- Right-hand edge of a cart's tray deck, 560 mm long outside. Ten a year.
- Datum: front end, outer face, underside.
- Front and rear members, 30 mm high and 30 mm wide at the foot, meet it at the corners and carry it there.
- A 30 mm wide cross member meets it 280 mm from the front, 30 mm in from the outer face, its top 4 mm above the underside.
- A 2 mm floor sheet lies on it and guides the drill for their joint, 17 mm from the outer face and 65, 160, 340 and 495 mm from the front.
- Outside, 17.5 mm up: a rack rail on M6 bolts at 84, 195 and 273 mm, and a 25 mm handle tube on M6 bolts at 336 and 410 mm.
- Loads: 245 N at the middle, and 31 N m from the handle.
- Loose kit must not slide off. Rain and mud.

The part needs a ledge for the floor and a wall for bolts and rim, which is an angle. I saw it from stock 30 x 30 x 4 mm extrusion in 6063-T6, which welds and anodises well, and mitre both ends at 45 degrees to meet the front and rear members.

At mid-length the deck load gives 245 N x 560 / 4 = 34 N m, and the handle can add 15 N m. A bolt hole lies close by, leaving about 730 mm³ of section modulus: 68 MPa at the wall's top edge. The cross member is welded to the ledge, where the stress is far lower, so the softened metal sits in a good place.

Above the floor, 24 mm of wall remains as a rim. The five 6.6 mm holes share one height, so one jig setting drills them. They and the four 4.1 mm rivet holes are drilled after welding, so that weld shrinkage does not move them.

CAD program (build123d, mm):

```python
"""Deck side right. The origin is at mid-length, on the outer face and the underside; the front end is at x = 280."""

from build123d import *

M6_CLEAR = 6.6
DECK_L = 560
DECK_Z = 338
ANGLE = 30
ANGLE_T = 4
DECK_TOP = DECK_Z + ANGLE
RIVET_HOLE, RIVET_INSET = 4.1, 17  # the welded frame is drilled through its own floor's holes
SIDE_RIVETS = (-215, -120, 60, 215)
HANDLE_Z = 355.5
HANDLE_BOLTS = (56, 130)
BAR_W = 25
BASE_Z = DECK_TOP - BAR_W / 2
RAIL_BOLTS = (-196, -85, -7)


def deck_angle(length, flange_holes, wall_holes=(), height=ANGLE, mitre=True):
    """Angle along x with its heel on the axis. Holes: (x, y, d) in the flange, (x, z) in the wall."""
    with BuildPart() as p:
        with BuildSketch(Plane.YZ):
            Polygon((0, 0), (ANGLE, 0), (ANGLE, ANGLE_T), (ANGLE_T, ANGLE_T), (ANGLE_T, height), (0, height), align=None)
        extrude(amount=length / 2, both=True)
        if mitre:
            with BuildSketch():
                Polygon((-length / 2, 0), (length / 2, 0), (length / 2 - ANGLE, ANGLE), (ANGLE - length / 2, ANGLE), align=None)
            extrude(amount=height, mode=Mode.INTERSECT)
        for x, y, d in flange_holes:
            with Locations((x, y)):
                Cylinder(d / 2, 2 * ANGLE_T, mode=Mode.SUBTRACT)
        for x, z in wall_holes:
            with Locations((x, 0, z)):
                Cylinder(M6_CLEAR / 2, 2 * ANGLE_T, rotation=(90, 0, 0), mode=Mode.SUBTRACT)
    return p.part


def deck_side_holes(hand):
    return [(hand * x, RIVET_INSET, RIVET_HOLE) for x in SIDE_RIVETS], [(hand * x, BASE_Z - DECK_Z) for x in RAIL_BOLTS] + [(hand * x, HANDLE_Z - DECK_Z) for x in HANDLE_BOLTS]


def make_deck_side_left():
    return deck_angle(DECK_L, *deck_side_holes(1))


with BuildPart() as p:
    add(mirror(make_deck_side_left(), Plane.YZ, mode=Mode.PRIVATE))

result = p.part
```
